- Keeps dust and splashes (IP54) out of a window in the floor of a drive's housing.
- The window is 24 x 36 mm with 2 mm corner radii, in a flat painted face. Plugs are pushed in through it before the cover goes on.
- The cover presses with a rib 1.3 mm wide that runs round the window, its near edge 1.1 mm outside the window's edge.
- With the cover screwed down to its stops, rib and housing are 1.0 mm apart.
- The cover comes off for service and must go back on without loose pieces.
- 2,000 a year.

The stops fix the gap at 1.0 mm, so the thickness decides the squeeze. Closed-cell foam of 1.5 mm is pressed by a third, enough to follow the paint without a hard pull on the screws. Solid rubber would need far more force for the same squeeze.

The inside matches the window, so nothing hangs into it. The band is 3.5 mm wide, which puts the rib in its middle with 1.1 mm of foam on either side for misplacement. The outer corners have 5.5 mm radii, so the band keeps its width round them.

It is cut in one piece from self-adhesive sheet on a steel-rule die, with no joint to leak. It sticks to the cover and comes away with it.

The part in build123d (millimetres):

```python
"""Cover gasket. Y counts from the housing's front joint face, 69 mm ahead of the window's middle; the side at z = 0 sticks to the cover."""

import functools
from build123d import *

GASKET_T = 1.5
WINDOW_W, WINDOW_L, WINDOW_Y, WINDOW_RIM = 24, 36, 69, 3.5  # in the housing's floor, under the two lowest plugs


def window_outline(z, grow=0.0):
    with BuildSketch(Plane.XY.offset(z)) as outline:
        with Locations((0, WINDOW_Y)):
            RectangleRounded(WINDOW_W + 2 * grow, WINDOW_L + 2 * grow, 2 + grow)
    return outline.sketch


@functools.cache
def make_cover_gasket():
    with BuildPart() as gasket:
        with BuildSketch():
            add(window_outline(0, WINDOW_RIM))
            add(window_outline(0), mode=Mode.SUBTRACT)
        extrude(amount=GASKET_T, dir=(0, 0, 1))
    return gasket.part


result = make_cover_gasket()
```
